The hand of a bomb recovery robot hangs off centre on its wrist pin. On one side this leaves a gap between the arm's fork and the hand's bearing, and something must fill it so that the hand can't slide along the pin.

- The steel pin is 9.95 mm in diameter.
- The gap is 10.5 mm, from the fork's flat face to the flange of a sintered bronze bush, 22 mm in diameter.
- About 0.5 mm of end play must remain.
- The hand swings through 80° at 7°/s.
- Side thrust: about 50 N with a load on a slope.
- Mud and rain, with little care.
- Five are needed a year.

A plain ring does this. Its length of 10 mm leaves the 0.5 mm of end play, and its 10.2 mm bore slips over the pin with 0.25 mm to spare.

The outside is 16 mm. That stays within the bush's 22 mm flange and still gives a broad face: with the edges broken by 0.5 mm, about 78 mm² bears on each end. At 50 N the pressure is only 0.6 MPa.

I choose phosphor bronze because a steel ring could rust fast to the pin in wet mud. It is turned and parted off from bar, with bore and both faces cut in the lathe.

The part in CadQuery (millimetres):

```python
"""Wrist spacer."""

import cadquery as cq

PLATE = 4
PIVOT_PLAY = 0.5
WRIST_PIN = 10
FORK_X = 17
WRIST_BUSH = (10, 16, 8, 22, 3)  # ISO 2795
NECK_X = (FORK_X + PLATE + PIVOT_PLAY + WRIST_BUSH[4], -34.5)


def span(ends):
    return ends[1] - ends[0]


SPACER_D, SPACER_ENDS = 16, (NECK_X[1] + PLATE / 2 + WRIST_BUSH[4] + PIVOT_PLAY, -FORK_X - PLATE / 2)
outside = SPACER_D
inside = WRIST_PIN + 0.2
length = span(SPACER_ENDS)
edge = 0.5

result = (
    cq.Workplane("XY")
    .workplane(offset=-length / 2)
    .circle(outside / 2)
    .circle(inside / 2)
    .extrude(length)
    .edges("%CIRCLE")
    .chamfer(edge)
)
```
